An unmanned aeroplane carries its engine on a pylon and lands on its back, on a damper above that engine. One upright must take both, 30 a year. The front face of the pylon's wooden frame is x 0, aft positive, and the lower bolts are z 0. M6 bolts pass that frame at y ±30, z 0 and 170. Four M8 rubber mounts sit behind, 46 × 86 mm about the crank at z 291. The damper stands on a 12 mm plate, 82 mm wide, underside at z 368, with three M6 threads in each side edge, at x -49.2, -36.2 and -23.2, z 374. It pushes down with 6 kN at x 42 while the ground drags with 1.4 kN at up to z 574. An engine controller hangs in front on two M4 screws, 36 mm above and below the crank. Leads pass in 14 mm grommets. The pylon is 96 mm wide inside at its narrowest.

The damper pushes behind the upright and the drag bends it the same way, so a flat plate is hopeless and a channel is right. It is 88 mm wide, of 3 mm sheet, open to the front. The damper's plate fits between its flanges and rests on the web's upper end.

The flanges are 76 mm deep where the bending is greatest, 64 beside the engine and 30 at the foot. Where they narrow to 64 mm, at z 238, the stress is (6 kN × 62 mm + 1.4 kN × 336 mm) / 6,170 mm³ - 9.5 MPa of compression = 127 MPa at their front edges. 5052-H32 yields at 193 and folds at a 3 mm inside radius, where stronger 7075 would crack.

The blank is laser-cut and bent. Holes for the mounts and in the flanges are drilled afterwards, so they line up. A slot of 44 × 100 mm lightens the lower web, where the frame behind backs it.

CAD program (build123d, mm):

```python
"""Firewall. A channel, open to the front. It stands on the wing joiner's bolts, and carries the engine and the landing damper.
Drawn in the aeroplane's own axes: the brief's x 0 is x 922.2 here, and its z 0 is z 250."""

import math
from build123d import *

FRAME_X = {"nose": 222, "sensor": 547, "tank": 816, "front wing": 922.2, "rear wing": 951.8, "cradle": 1110, "launch": 1160, "bay": 1335, "latch": 1740, "boom": 1960}
SPAR_Z = 250
JOINER_BOLT_Y = 30
CRANK_Z = 541
MOUNT_PITCH = (46, 86)
FIREWALL_T, FIREWALL_HALF, FIREWALL_FOOT, FIREWALL_TOP = 3, 44, 236, 636
FIREWALL_FLANGE = [(30, FIREWALL_FOOT, 4), (76, 420, 20), (76, 452, 20), (64, 488, 20), (64, 604, 20), (58, FIREWALL_TOP, 8)]  # depth, z, radius
LEAD_GROMMET = (14, 10, 18, 1.5)  # hole, bore, lip and its thickness
PHASE_WAY = 464
FLANGE_WAY = (893, 602)
DAMPER_Z = 655
DAMPER_BASE = [(0, -25), (15.5, -25), (16, -24.5), (16, 0), (31, 0), (31, 4), (28, 6), (28, 16), (30, 18), (30, 21), (28, 23), (0, 23)]
DAMPER_PLATE, DAMPER_SCREWS_X = (865, 988, 12), (873, 886, 899)  # between the firewall's flanges: front, back, thickness
GIMBAL_T = 3
IGNITION = ((FRAME_X["front wing"] - FIREWALL_T, 0, CRANK_Z), (60, 48, 24), 72)


def rod(d, start, end):
    way = Vector(end) - Vector(start)
    return Solid.make_cylinder(d / 2, way.length, Plane(start, z_dir=way))


def peg(d, z0, z1, place=Location()):
    return place * rod(d, (0, 0, z0), (0, 0, z1))


def facing(at, way, x=None):
    """The place at a point, with its z along way."""
    return Location(Plane(at, x_dir=x, z_dir=way))


def port(place):
    """The mirror image of a starboard place, for the mirrored piece or one that is symmetric about its XZ plane."""
    plane = Plane(place)
    origin, x, z = (Vector(v.X, -v.Y, v.Z) for v in (plane.origin, plane.x_dir, plane.z_dir))
    return facing(origin, z, x)


def both(*places):
    return [side for place in places for side in (place, port(place))]


def outline(corners):
    """A face from its corners (u, v) or (u, v, radius)."""
    points, marks = [Vector(c[0], c[1]) for c in corners], []
    for k, (here, corner) in enumerate(zip(points, corners)):
        back, on = (points[k - 1] - here).normalized(), (points[(k + 1) % len(points)] - here).normalized()
        radius, half = (*corner, 0)[2], math.acos(back.dot(on)) / 2
        leg = radius / math.tan(half)
        marks.append((here + back * leg, here + (back + on).normalized() * (radius / math.sin(half) - radius), here + on * leg) if radius else (here,))
    edges = []
    for mark, following in zip(marks, marks[1:] + marks[:1]):
        edges += [Edge.make_three_point_arc(*mark)] if len(mark) == 3 else []
        edges.append(Edge.make_line(mark[-1], following[0]))
    face = Face(Wire(edges))
    return face if face.normal_at().Z > 0 else -face


def across(face, y0=-200, y1=200):
    """A side view (x, z), drawn out along y."""
    return Solid.extrude(Plane.XZ.offset(-y0) * face, (0, y1 - y0, 0))


FIREWALL_BOLTS = [(side * JOINER_BOLT_Y, z) for z in (SPAR_Z, 420) for side in (1, -1)]
PYLON_WAY = (0, 345, 44, 100)  # lightens frame and firewall: y, z, width, height


def on_crank(x):
    """On the crank's axis: z aft, x to starboard, y up."""
    return facing((x, 0, CRANK_Z), (1, 0, 0), (0, 1, 0))


MOUNTS = [(i * MOUNT_PITCH[0] / 2, j * MOUNT_PITCH[1] / 2) for i in (1, -1) for j in (1, -1)]
IGNITION_HOLES = [(0, CRANK_Z + way * IGNITION[2] / 2) for way in (1, -1)]
DAMPER_PLATE_Z = DAMPER_Z + DAMPER_BASE[0][1] - DAMPER_PLATE[2]  # its underside lies on the firewall's web
DAMPER_SCREWS = both(*(facing((x, FIREWALL_HALF, DAMPER_PLATE_Z + DAMPER_PLATE[2] / 2), (0, 1, 0)) for x in DAMPER_SCREWS_X))
FIREWALL_GROMMETS = [facing((FRAME_X["front wing"], 0, PHASE_WAY), (1, 0, 0)), *both(facing((FLANGE_WAY[0], FIREWALL_HALF, FLANGE_WAY[1]), (0, 1, 0)))]


def firewall_web():
    """As (y, z), between the bends."""
    half, low = FIREWALL_HALF - FIREWALL_T - BEND_R, FIREWALL_FOOT
    with BuildSketch() as web:
        add(outline([(-half, low), (half, low), (half, DAMPER_PLATE_Z), (-half, DAMPER_PLATE_Z)]))
        with Locations(*FIREWALL_BOLTS):
            Circle(3.2, mode=Mode.SUBTRACT)
        with Locations(*IGNITION_HOLES):
            Circle(2.2, mode=Mode.SUBTRACT)
        with Locations(PYLON_WAY[:2]):
            SlotOverall(PYLON_WAY[3], PYLON_WAY[2], rotation=90, mode=Mode.SUBTRACT)
        with Locations((0, PHASE_WAY)):
            Circle(LEAD_GROMMET[0] / 2, mode=Mode.SUBTRACT)
    return web.face()


def firewall_flange():
    """As (distance ahead of the web's back, z), from the end of the bend."""
    start = FIREWALL_T + BEND_R
    return [(start, FIREWALL_FOOT), *FIREWALL_FLANGE, (start + 2, FIREWALL_TOP, 4), (start + 2, DAMPER_PLATE_Z), (start, DAMPER_PLATE_Z)]


BEND_R = 3


def bend_quarter(at, x, z, length, radius=BEND_R, thick=GIMBAL_T):
    """A right-angle bend about the line through at along z, from the direction x onward."""
    with BuildPart() as bend:
        with BuildSketch(Plane(at, x_dir=x, z_dir=z)):
            Circle(radius + thick)
            Circle(radius, mode=Mode.SUBTRACT)
            Rectangle(2 * (radius + thick), 2 * (radius + thick), align=Align.MIN, mode=Mode.INTERSECT)
        extrude(amount=length / 2, both=True)
    return bend.part


back, out, low = FRAME_X["front wing"], FIREWALL_T + BEND_R, FIREWALL_FOOT
flange = outline([(back - u, *rest) for u, *rest in firewall_flange()])
with BuildPart() as wall:
    extrude(Plane.YZ.offset(back) * firewall_web(), FIREWALL_T, dir=(-1, 0, 0))
    for side in (1, -1):
        add(bend_quarter((back - out, side * (FIREWALL_HALF - out), (low + DAMPER_PLATE_Z) / 2), (1, 0, 0), (0, 0, side), DAMPER_PLATE_Z - low, BEND_R, FIREWALL_T))
        add(across(flange, *sorted((side * FIREWALL_HALF, side * (FIREWALL_HALF - FIREWALL_T)))))
    add([*(on_crank(back) * peg(8.5, -FIREWALL_T, 0, Pos(*at)) for at in MOUNTS), *(peg(6.2, -FIREWALL_T, 0, place) for place in DAMPER_SCREWS)], mode=Mode.SUBTRACT)
    add([peg(LEAD_GROMMET[0], -FIREWALL_T, 0, place) for place in FIREWALL_GROMMETS[1:]], mode=Mode.SUBTRACT)

result = wall.part
```
